A gearmotor stands on a flat steel base and drives a chain that runs straight down. Packing under its foot raises it and so tightens the chain. Design that packing for one row of bolts.

- Datum: the middle of the row. Its two M8 bolts are 90 mm apart.
- The foot extends 15 mm past each bolt along the row, and 13 mm past the row on the outside. Access from that side is free on one row. On the other, next to the chain, a guard stands 30 mm from the foot's edge, and the gap between them is open at its ends.
- The base sits 1.5 mm too low for a new chain, and this packing makes up the difference.
- A fitter must be able to change it with the bolts slackened, not removed.
- Each motor has two rows. It weighs 14 kg, and the chain adds 660 N.
- Ten pieces a year, indoors.

Because the bolts stay in place, the packing has to slide in from the side. It is a flat 120 x 26 mm strip with two 9 mm slots, 90 mm apart, open to one long edge. The slots end in a half round at the strip's middle, where they stop against the bolts, so it locates itself.

Its 120 mm length matches the foot, and its 26 mm width passes through the 30 mm gap beside the guard. With the bolts home, the strip's outer edge lies flush with the foot's edge, and the clamped area surrounds each bolt on three sides.

Laser-cut 1.5 mm S235 sheet gives the thickness directly. Tumbling takes off the burrs, which would otherwise tilt the motor, and zinc plating keeps rust from jamming it. As the chain wears, another strip goes in on each row.

The model, in build123d:

```python
"""Motor shim."""

from build123d import *

T15 = 1.52
MOTOR_BOLTS = (90, 128)
CLEAR = {3: 3.4, 4: 4.5, 5: 5.5, 6: 6.6, 8: 9, 10: 11, 12: 13.5, 16: 17.5}
X, Y, Z, CUT = Vector(1, 0, 0), Vector(0, 1, 0), Vector(0, 0, 1), Mode.SUBTRACT


def at(x=0, y=0, z=0, up=Z, along=None):
    """A place whose own z points along `up` and whose own x points along `along`."""
    return Location(Plane((x, y, z), x_dir=along or (Y if abs(up.X) > 0.9 else X), z_dir=up))


def block(xs, ys, zs, mode=Mode.ADD):
    """A box between two values on each axis; a single number is a centred width."""
    spans = [s if isinstance(s, tuple) else (-s / 2, s / 2) for s in (xs, ys, zs)]
    with Locations(tuple(sum(s) / 2 for s in spans)):
        Box(*(abs(b - a) for a, b in spans), mode=mode)


def rounds(points, along, d, length, mode=Mode.ADD):
    with Locations(*[at(*p, along) for p in points]):
        Cylinder(d / 2, length, align=(Align.CENTER, Align.CENTER, Align.MIN), mode=mode)


def plate(length, width, thickness, radius=3, z=0, mode=Mode.ADD):
    with BuildSketch(Plane.XY.offset(z)) as sketch:
        RectangleRounded(length, width, radius)
    extrude(sketch.sketch, thickness, mode=mode)


def make_motor_shim():
    # It slides in under the slackened foot; its thickness sets the chain's tension
    with BuildPart() as shim:
        plate(MOTOR_BOLTS[0] + 30, 26, T15)
        for x in (-MOTOR_BOLTS[0] / 2, MOTOR_BOLTS[0] / 2):
            rounds([(x, 0, 0)], Z, CLEAR[8], T15, CUT)
            block((x - CLEAR[8] / 2, x + CLEAR[8] / 2), (0, 13), (0, T15), CUT)
    return shim.part


result = make_motor_shim(*())
```
